Inside the robot's base, four cooling water fittings come through the upright rear panel, below three electrical connectors and beside three more. If a fitting leaks at 4 bar, the spray must not reach the connectors.

Datum: the middle of the four fittings, on the panel's inner face. The fittings are 20 mm across, at 20 mm to each side and 20 mm up and down. They project 9 mm inward and carry 12 mm hoses. The lowest connector nut comes down to 43 mm above the datum, and the three connectors above lie within 43 mm to either side. The other three stand to the right, seen from inside. The 500 V weld connector is 52 mm across, with its middle 70 mm to the side and 82 mm up. The encoder and motor connectors start 125 mm to the side, and reach from 24 mm below the datum to 86 mm above it. Two M6 screws, 36 mm left and right of the datum, already pass through the panel from inside to hold the water block. Water may drain away below. 400 a year.

A roof over the fittings is enough for the three connectors right above them, and water can run off below. It is not enough for the three to the right. Past a plain roof that ends 46 mm from the datum, spray from the lower right fitting would go straight to the 500 V weld connector, and nothing at all would stop spray toward the encoder and motor connectors. So a side wall hangs from the roof's right end, as deep as the roof, with its outer face 52 mm from the datum. It reaches 36 mm below the datum, and the fittings only 30 mm, so spray that passes under it flies downward, clear of the connectors.

Folded from the foot, the wall would leave an open corner right below the weld connector. Folded from the roof, it leaves only a 0.5 mm slot beside the foot's bend. A jet from any fitting leans by more than 1 in 4 there, which is 0.57 mm in the sheet's thickness, so it can't pass straight through. The wall stops 0.5 mm short of the panel, so that the foot still lies flat, and the foot's edge shields that gap.

The guard is one sheet of 2.28 mm DC01 with two folds. Its foot lies flat on the panel and shares the water block's two M6 screws, so it needs no holes of its own in the panel. Four 22 mm holes let the fittings through.

The lip stands 39 mm above the datum, between the fittings' tops at 30 mm and the lowest nut at 43 mm. It reaches 50 mm inward, which covers the fittings and the first 40 mm of hose, where a leak would start. At 98 mm wide, it spans the three connectors right above and ends in the side wall, which keeps spray from the weld connector.

Laser cutting and two folds need no special tools at this volume, and paint protects the plain steel from water.

CAD program (build123d, mm):

```python
"""Splash guard.

The origin is the middle of the four fittings on the panel's outer face, 4.76 outward of the brief's datum.
y points up and z outward, so the guard lies at negative z; -x is to the right, seen from inside.
"""

import math
from collections import namedtuple
from functools import cache
from build123d import *

Feature = namedtuple("Feature", "kind side face spots size depth")
PIPE = 9.73  # Rp 1/8 of ISO 7-1, for taper plugs and fittings
PITCH = {3: 0.5, 4: 0.7, 5: 0.8, 6: 1, 8: 1.25, PIPE: 0.907, 10: 1.5, 12: 1.75, 14: 1.5, 16: 2, 20: 2.5}  # ISO 261; M14x1.5 is the port thread of ISO 6149
TAP_DRILL = {3: 2.5, 4: 3.3, 5: 4.2, 6: 5, 8: 6.8, PIPE: 8.8, 10: 8.5, 12: 10.2, 14: 12.5, 16: 14, 20: 17.5}
CLEARANCE = {3: 3.4, 4: 4.5, 5: 5.5, 6: 6.6, 8: 9, 10: 11, 12: 13.5, 16: 17.5, 20: 22}  # ISO 273


def drilled(side, face, spots, d, depth):
    return Feature("drill", side, face, spots, d, depth)


def clear(side, face, spots, thread, depth):
    """Clearance holes, from the face that the screws' heads bear on."""
    return drilled(side, face, spots, CLEARANCE[thread], depth)


def reamer_drill(d):
    """The stock drill that goes before a reamer."""
    return round(d - (0.2 if d <= 13 else 0.5), 1)


def sign(side):
    return 1 if side[0] == "+" else -1


def grid(us, vs):
    return [(u, v) for u in us for v in vs]


def box(u0, u1, v0, v1, r=0):
    return [(u0, v0, r), (u1, v0, r), (u1, v1, r), (u0, v1, r)]


LEAD_IN = 0.5
SEAL_LEAD = 1, 1 / math.tan(math.radians(30))  # where an O-ring or a lip passes: a side, and along the axis
REAMER_LEAD = 1.5  # a reamed hole is drilled so much deeper
THIN = 2.28
SHEET = 4.76
Fold = namedtuple("Fold", "axis path t radius")  # the metal lies to the left of the path


def fold(axis, path, t):
    return Fold(axis, path, t, 1.25 * t)


WATER_PORTS, WATER_SCREWS = grid((-20, 20), (-20, 20)), grid((-36, 36), [0])  # the four fittings, and the water block's two screws
SPLASH_FOLD = fold("X", [(39, -SHEET - 50), (39, -SHEET), (-36, -SHEET)], THIN)  # between the water fittings and the connectors over them
SIDE_FOLD = fold("Z", [(-46, 39), (-52, 39), (-52, -36)], THIN)  # the roof's right end, and the side wall that hangs from it
SIDE_GAP = 0.5  # from the side wall to the panel, and from the roof's right end to the foot's bend
SPLASH_HOLES = clear("-Z", -SHEET - THIN, WATER_SCREWS, 6, THIN)
SPLASH_PORTS = drilled("-Z", SPLASH_HOLES.face, WATER_PORTS, 22, THIN)
TAPER = 0.1
AXES = {"X": Vector(1, 0, 0), "Y": Vector(0, 1, 0), "Z": Vector(0, 0, 1)}
CUT = Mode.SUBTRACT


def way(side):
    return AXES[side[1]] * sign(side)


def plane(axis, level):
    return {"X": Plane.YZ.offset(level), "Y": Plane.XZ.offset(-level), "Z": Plane.XY.offset(level)}[axis]


def spot_at(side, level, spot):
    return plane(side[-1], level).from_local_coords((*spot, 0))


def rounded(corners, closed=True):
    """Each corner (u, v, radius) as its point, or as start, middle and end of its arc."""
    points, out = [Vector(*c[:2]) for c in corners], []
    for k, (corner, p) in enumerate(zip(corners, points)):
        if len(corner) < 3 or not corner[2] or not closed and k in (0, len(points) - 1):
            out.append([p])
            continue
        a, b = (points[k - 1] - p).normalized(), (points[(k + 1) % len(points)] - p).normalized()
        half, r = math.radians(a.get_angle(b)) / 2, corner[2]
        out.append([p + a * (r / math.tan(half)), p + (a + b).normalized() * (r / math.sin(half) - r), p + b * (r / math.tan(half))])
    return out


def outline(corners):
    """A sketch from its corners (u, v) or (u, v, radius)."""
    turn = sum(a[0] * b[1] - b[0] * a[1] for a, b in zip(corners, corners[1:] + corners[:1]))
    spans = rounded(corners if turn > 0 else corners[::-1])
    edges = []
    for span, following in zip(spans, spans[1:] + spans[:1]):
        if len(span) == 3:
            edges.append(Edge.make_three_point_arc(*span))
        if (span[-1] - following[0]).length > 1e-6:
            edges.append(Edge.make_line(span[-1], following[0]))
    return Face(Wire(edges))


def pad(shape, axis, start, end, mode=Mode.ADD):
    """Extrudes a sketch, or an outline given by its corners, between two levels."""
    sketch = outline(shape) if isinstance(shape, list) else shape
    extrude(plane(axis, min(start, end)) * sketch, abs(end - start), dir=AXES[axis], mode=mode)


def turned(profile, axis="Z", mode=Mode.ADD):
    """Revolves corners (radius, level) about an axis through the origin."""
    across = AXES["Y" if axis == "X" else "X"]
    revolve(Plane((0, 0, 0), x_dir=across, z_dir=across.cross(AXES[axis])) * outline(profile), Axis((0, 0, 0), AXES[axis]), mode=mode)


@cache
def cutter(kind, d, depth):
    """What a round feature takes away, from z = 0 downward."""
    if kind in ("spigot", "collar", "groove"):
        profile = box(d[0] / 2, d[1] / 2, -depth, 0)
    elif kind == "tap":
        core, floor = TAP_DRILL[d] / 2, depth + 2 * PITCH[d]
        profile = [(0, 0), (d / 2, 0), (d / 2, -depth), (core, -depth), (core, -floor), (0, -floor - core * math.tan(math.radians(20)))]
    elif kind == "ream":
        core, floor = reamer_drill(d) / 2, depth + REAMER_LEAD
        profile = [(0, 0), (d / 2, 0), (d / 2, -depth), (core, -depth), (core, -floor), (0, -floor - core * math.tan(math.radians(20)))]
    elif kind == "socket":
        profile = [(0, 0), (d[0] / 2, 0), (d[1] / 2, (d[1] - d[0]) / TAPER), (d[1] / 2, -depth), (0, -depth)]
    elif kind in ("seat", "gland"):
        wide, deep = SEAL_LEAD if kind == "gland" else (LEAD_IN, LEAD_IN)
        profile = [(0, 0), (d / 2 + wide, 0), (d / 2, -deep), (d / 2, -depth), (0, -depth)]
    else:
        profile = box(0, d / 2, -depth, 0)
    with BuildPart() as tool:
        turned(profile)
    return tool.part


def machine(*features):
    holes = []
    for f in features:
        if f.kind in ("face", "pocket"):
            pad(f.size, f.side[1], f.face, f.face - sign(f.side) * f.depth, CUT)
        else:
            holes += [Plane(spot_at(f.side, f.face, spot), z_dir=way(f.side)) * cutter(f.kind, f.size, f.depth) for spot in f.spots]
    if holes:
        add(holes, mode=CUT)


def folded(sheet, start, end):
    """A bent sheet, between two levels along its bends."""
    points, t, inner = [Vector(p) for p in sheet.path], sheet.t, sheet.radius
    lefts = [(b - a).normalized().rotate(Axis.Z, 90) for a, b in zip(points, points[1:])]
    near, far = [], []
    for p, a, b in zip(points, lefts[:1] + lefts, lefts + lefts[-1:]):
        turn, q = a.cross(b).Z, p + (a + b) * (t / (1 + a.dot(b)))
        radii = (0, 0) if abs(turn) < 1e-6 else (inner + t, inner) if turn > 0 else (inner, inner + t)
        near.append((p.X, p.Y, radii[0]))
        far.append((q.X, q.Y, radii[1]))
    pad(near + far[::-1], sheet.axis, start, end)


with BuildPart() as guard:
    folded(SIDE_FOLD, -SHEET - 50, -SHEET - SIDE_GAP)
    pad(box(-46 - SIDE_GAP, -46, 30, 40), "Z", -SHEET - 6.5, -SHEET, CUT)  # a slot, so that the foot bends freely
    folded(SPLASH_FOLD, -46, 46)
    machine(SPLASH_HOLES, SPLASH_PORTS)

result = guard.part
```
